A carton gripper squeezes cartons against one side that doesn't move, and that side is the part wanted here, 300 a year. Depths are from the underside of the gripper's plate. Two gussets, 16 mm wide and 90 mm either side of the middle, reach down to 60 mm and offer M8 threads in their end faces at depths of 14 and 46 mm. The part goes on their outer ends, which are flush with the edge of the gripper's plate; that plate is 10 mm thick. The carton pushes it away from them with up to 880 N, centred 128 mm down. A rubber pad 320 mm wide, from 64 to 180 mm depth, will be glued to its inner face. Weight comes off the robot's payload, and nothing may hang lower than 200 mm.

A flat plate is enough, as long as it doesn't bend much under the lower screws. There the moment is 880 × (128 − 46) = 72 N m.

The plate is 6061-T6, 10 mm thick. Spread over the full width, less the screw holes, the stress is about 14 MPa. Even if only 40 mm of width works at each screw, it is about 70 MPa, a quarter of yield. Steel would be nearly three times as heavy.

It is 330 mm wide and ends 185 mm down, so 5 mm shows round the sides and foot of the pad. The top runs 10 mm up beside the gripper's plate and braces against its edge. Four 9 mm holes take the screws, all above the pad, so the gripping face stays smooth. The outline is laser-cut with 5 mm corners and the holes are drilled in a jig.

The part in CadQuery (millimetres):

```python
"""Fixed jaw: x across, y up, z outward from the inner face. y = 0 lies 70 mm above the underside of the gripper's plate."""

import cadquery as cq

CLEAR = {3: 3.4, 4: 4.5, 5: 5.5, 6: 6.6, 8: 9, 10: 11, 12: 13.5, 16: 17.5}
MOUNT_T = 20
POST_L = 40
DECK_T = 10
DECK_Z = -MOUNT_T - POST_L - DECK_T
FIXED_HALF = 165
FIXED_BOTTOM = -255
FIXED_T = 10
BRACKET_Y = 90
BRACKET_DOWN = (14, 46)

FIXED_SCREWS = [(s * BRACKET_Y, DECK_Z - z) for s in (-1, 1) for z in BRACKET_DOWN]

top = DECK_Z + DECK_T
jaw = (
    cq.Workplane("XY")
    .center(0, (top + FIXED_BOTTOM) / 2)
    .rect(2 * FIXED_HALF, top - FIXED_BOTTOM)
    .extrude(FIXED_T)
    .edges("|Z")
    .fillet(5)
    .faces(">Z")
    .workplane(origin=(0, 0, 0))
    .pushPoints(FIXED_SCREWS)
    .hole(CLEAR[8])
)

result = jaw
```
